On the plastic top panel of a robotic mower, each charging contact is screwed down hard on an M6 stud, and something must keep that clamping force off the 3 mm plastic; 4,000 a year. The stud comes up through a 9.2 mm hole in a flat-floored dish and ends 12.6 mm above the floor, and the contact needs at least 9 mm of it above a 1 mm seal. Under the panel lies an 18 mm steel washer; on top come the seal, a steel ring 11 mm across with a rubber lip inside it, and the contact's 18 mm hexagon. Round the hole, a groove 12.7 mm across and 1.2 mm deep holds an O-ring, and a drain slot from 17 to 23 mm behind the stud must stay partly open. Bumps push sideways with 85 N, in rain and sun.

Metal has to touch metal from the contact down to the washer. A spigot 9 mm across and 3 mm long, exactly the panel's thickness, passes through the hole and stands on the washer. The plastic is then held but not crushed, and the joint doesn't loosen as it creeps.

Above the panel the piece is a disc of 42 mm diameter. It covers the O-ring's groove and spreads side loads over the dish's floor, yet leaves the last 2 mm of the drain slot open. In the middle it is 2 mm thick; with the 1 mm seal, that leaves 9.6 mm of stud for the contact. The outer rim is raised to 3 mm.

Stainless 303 turns well and stands the weather. All faces are round the same axis, so a lathe makes the whole piece, which is then blackened.

CAD program (CadQuery, mm):

```python
"""Rear post seat. A washer with a raised rim; its spigot passes the panel, so that the post is tightened on metal."""

import cadquery as cq

SHELL_WALL = 3
SEAT_R = 21
SEAT_H = 2
SEAT_SPIGOT = 9

SEAT_RIM = [(SEAT_R, 0), (SEAT_R, 2.4), (SEAT_R - 0.6, 3), (15, 3), (14, SEAT_H)]

seat = (
    cq.Workplane("XZ")
    .polyline([(3.3, -SHELL_WALL), (SEAT_SPIGOT / 2, -SHELL_WALL), (SEAT_SPIGOT / 2, 0), *SEAT_RIM, (3.3, SEAT_H)])
    .close()
    .revolve(360, (0, 0, 0), (0, 1, 0))
)

result = seat
```
